At each end of our carriage's ball guide, 4 mm balls must turn round and go back through the slider. This part makes the outer side of that turn.

Datums: the slider's end face and the loaded row's centreline.

- The return bore, 4.5 mm, lies 11 mm inward. A separate half disc, 4 mm in radius and 6.5 to 7 mm high, fills the turn's inside.
- Two 5 mm sleeves, 8 mm inward and 9 mm above and below, take the screws' force.
- The base's wall, 0.5 mm outward, has a ball groove of 2 mm radius and in it a slot 1.5 mm wide, 3.4 mm deep from the wall's face.
- A 1 mm wire in the slot, 3.1 mm outward, turns inward 9.9 mm off the slider on a 2 mm bend, turns away from the slider 7.5 mm inward, and must be held.
- A rubber wiper, 1.5 mm thick, lies on the part's outer face. A plate on the sleeves' ends, 11.8 mm off the slider, presses it on.

Room: 12 mm off the slider with the unsqueezed wiper, 14 mm up and down, 17 mm inward. Balls move at 0.1 m/s, greased. 4,000 a year.

The balls slide as they turn, so the cap is acetal. The turn opens fully toward the slider, so a plain mould parted at the seating face can form it.

The channel runs on a 5.5 mm radius, half the 11 mm between row and bore. It is 4.4 mm wide, which gives the balls 0.4 mm of play. Its mouth widens by 0.3 mm a side at the return bore, so no ball catches on an edge.

On the loaded side the balls lie partly in the base's groove. A round scoop of 1.7 mm radius therefore reaches into the groove. A 1 mm tongue runs ahead of it in the slot, with 0.25 mm at each side. It gets under the balls 1 mm from the slider and lifts them gently. Scoop and tongue overhang the cap's side, so there the mould's parting steps up 4 mm from the seating face; it still needs no slide.

The cap is 10.5 mm thick. That leaves 1.6 mm of wall between the channel and the wire's groove. The wiper, squeezed by 0.2 mm, shuts this groove over the wire and presses the cap to the slider. Two ears fit over the sleeves.

The model, in build123d:

```python
"""Return cap.

The origin is the turn's centre on the slider's end face, 5.5 mm inward of the loaded row.
z points away from the slider, x toward the base's wall. Sizes named _Y count from the middle of the base's channel.
"""

from build123d import *

CHANNEL_W = 84
BALL_Y = 41.5
TURN_R, TRACK_D, TRACK_LEAD = 5.5, 4.4, 0.3
TURN_Y = BALL_Y - TURN_R
RACE_GAP = CHANNEL_W / 2 - BALL_Y  # from the ball line to each raceway's face
CAP_T, CAP_WALL, CAP_FOOT, CAP_EAR_D = 10.5, 1.6, 2.2, 7.8
CAP_SCREW_Y = 33.5
CAP_SCREW_DZ = 9
SLEEVE_D = 5
SCOOP_R, SCOOP_START = 1.7, 4  # the turn's outer wall, in the base's groove
TONGUE_W, TONGUE_Y, TONGUE_START = 1, 44, 1  # its tip runs in the raceway's slot, under the balls, and lifts them at 15 degrees
GUIDE_R, GUIDE_HIGH = 4, 6.5
WIRE_D = 1
WIRE_BEND_R = 2
WIRE_Y = 44.6
HOOK_Y = 34
BODY_Y = BALL_Y - RACE_GAP
DRAFT = 0.6
SIDES = (-1, 1)
UP = (Align.CENTER, Align.CENTER, Align.MIN)


def turn_room():
    """What the balls and the turn guide take out of a cap."""
    with BuildPart() as room:
        with BuildSketch():
            SlotOverall(2 * TURN_R + TRACK_D, TRACK_D)
            Polygon((0, -GUIDE_HIGH / 2 - 0.3), (GUIDE_R + 0.05, -GUIDE_HIGH / 2 - 0.05), (GUIDE_R + 0.05, GUIDE_HIGH / 2 + 0.05), (0, GUIDE_HIGH / 2 + 0.3), align=None)
            split(bisect_by=Plane.YZ)
        revolve(axis=Axis((0, 0, 0), (0, -1, 0)), revolution_arc=180)
        with Locations((-TURN_R, 0)):  # lead-in from the return bore
            Cone(TRACK_D / 2 + TRACK_LEAD, TRACK_D / 2 + TRACK_LEAD - 1, 1, align=UP)
    return room.part


ear, side, leg = CAP_SCREW_Y - TURN_Y, BODY_Y - TURN_Y, CAP_T - WIRE_D - 0.2
tongue, bend = TONGUE_Y - TURN_Y, WIRE_Y - TURN_Y - WIRE_BEND_R
back, seat = TURN_R + TRACK_D / 2 + CAP_WALL, GUIDE_HIGH / 2 + CAP_WALL
with BuildPart() as cap:
    with BuildSketch():  # housing of the turn
        with Locations(((side - back) / 2, 0)):
            Rectangle(side + back, TRACK_D + 2 * CAP_WALL)
    extrude(amount=CAP_T, taper=DRAFT)
    chamfer(cap.faces().sort_by(Axis.Z)[-1].edges().sort_by(Axis.X)[0], back / 2)
    with BuildSketch():  # housing of the guide
        Polygon((0, -seat - 0.3), (side - 0.2, -seat), (side - 0.2, seat), (0, seat + 0.3), align=None)
    revolve(axis=Axis((0, 0, 0), (0, -1, 0)), revolution_arc=180)
    with BuildSketch():
        with Locations((ear, 0)):
            SlotCenterToCenter(2 * CAP_SCREW_DZ, CAP_EAR_D + 0.2, rotation=90)
    extrude(amount=CAP_FOOT)
    with BuildSketch():  # rib between the bosses
        with Locations((ear, 0)):
            Rectangle(CAP_WALL + 0.4, 2 * CAP_SCREW_DZ)
    extrude(amount=CAP_T, taper=DRAFT)
    with Locations(*[(ear, s * CAP_SCREW_DZ) for s in SIDES]):
        Cone(CAP_EAR_D / 2, CAP_EAR_D / 2 - 0.15, CAP_T, align=UP)
        Cone(SLEEVE_D / 2 + 0.08, SLEEVE_D / 2 + 0.18, CAP_T, align=UP, mode=Mode.SUBTRACT)
    with Locations((TURN_R, 0, SCOOP_START)):
        Cone(SCOOP_R, SCOOP_R - 0.15, CAP_T - SCOOP_START, align=UP)
    for z in (TONGUE_START, leg):  # the tongue
        with BuildSketch(Plane.XY.offset(SCOOP_START)):
            with Locations(((TURN_R + tongue) / 2, 0)):
                Rectangle(tongue - TURN_R, TONGUE_W)
        extrude(amount=z - SCOOP_START, taper=DRAFT)
    add(turn_room(), mode=Mode.SUBTRACT)
    with BuildSketch(Plane.XZ):  # groove for the wire where it runs inward
        Polygon((HOOK_Y - TURN_Y - 1, leg), (bend, leg), (tongue, leg - tongue + bend), (tongue, CAP_T), (HOOK_Y - TURN_Y - 1, CAP_T), align=None)
    extrude(amount=WIRE_D / 2 + 0.15, both=True, mode=Mode.SUBTRACT)

result = cap.part
```
